A quadcopter's arm is a moulded channel of glass-filled nylon (PA6-GF30), open at the top. This part closes it over the motor wires and must make the arm stiff in twist.

Origin: the fold's pivot axis at the arm's underside; x runs outward, z up.

- The channel is 15.3 mm wide between its walls at the top and ends at x 112.4. The walls' top edge is at z 13, and near the motor it rises from x 104 to z 14 at x 108 and beyond; finish at z 13 throughout.
- Keep clear of the fold's hub, which reaches x 11.5.
- Two bosses on the centreline, at x 26 and 84, end at z 12 and have 1.6 mm pilot holes.
- Three 1.8 mm wires run below, centred up to 4.7 mm off the centreline and up to z 10.
- Loads: 12 N upward at x 130, and 1.9 N m of twist when a foot lands sideways.
- Outdoors, with salt spray. 20,000 a year.

An open channel twists easily, while a closed box does not, so this cover has to work as the fourth wall and not just as a lid. I mould it in the arm's own PA6-GF30, so both swell and expand alike.

The plate is 1 mm thick, 15.1 mm wide and 100.2 mm long, from x 12 to 112.2. Along each side a lip reaches 3 mm down inside the channel, which leaves about 0.1 mm for adhesive. The box encloses about 198 mm², so 1.9 N m gives a shear flow of 1,900 / (2 x 198) = 4.8 N/mm. Over 4 mm of bonded height that is 1.2 MPa.

The lips are just over 1 mm thick and stand outside the wires. Two 2.2 mm holes take screws into the bosses, which hold the cover down while the adhesive cures.

The model, in CadQuery:

```python
"""Arm cover. Its lips are bonded to the channel's walls, which makes the arm a closed box; the screws hold it while the bond cures.

x and y are the arm's own; z 0 is the plate's underside, which lies on the bosses at the arm's z 12."""

import cadquery as cq

DRAFT = 1
RIB = 1.2
ROOT_R = 0.6
PLAY = 0.2
SMALL_CLEAR = 2.2
ARM = 130
ARM_W = 18
ARM_WALL = 1.3
CHANNEL_END = 112.4
COVER_T, COVER_START, COVER_SCREWS, COVER_LIP, BOND = 1, 12, (26, 84), 3, 0.1

half = ARM_W / 2 - ARM_WALL - BOND - 0.05
cover_end = CHANNEL_END - PLAY

groove = (
    cq.Workplane("XY", origin=(ARM / 2, 0, -COVER_LIP))
    .rect(ARM, 2 * (half - RIB))
    .extrude(COVER_LIP, taper=DRAFT)
    .faces(">Z")
    .edges("|X")
    .fillet(ROOT_R)
)

top = cq.Plane(origin=((COVER_START + cover_end) / 2, 0, COVER_T), xDir=(1, 0, 0), normal=(0, 0, -1))
cover = (
    cq.Workplane(top)
    .rect(cover_end - COVER_START, 2 * half)
    .extrude(COVER_T + COVER_LIP, taper=DRAFT)
    .cut(groove)
    .copyWorkplane(cq.Workplane("XY", origin=(0, 0, COVER_T)))
    .pushPoints([(x, 0) for x in COVER_SCREWS])
    .hole(SMALL_CLEAR)
)

result = cover
```
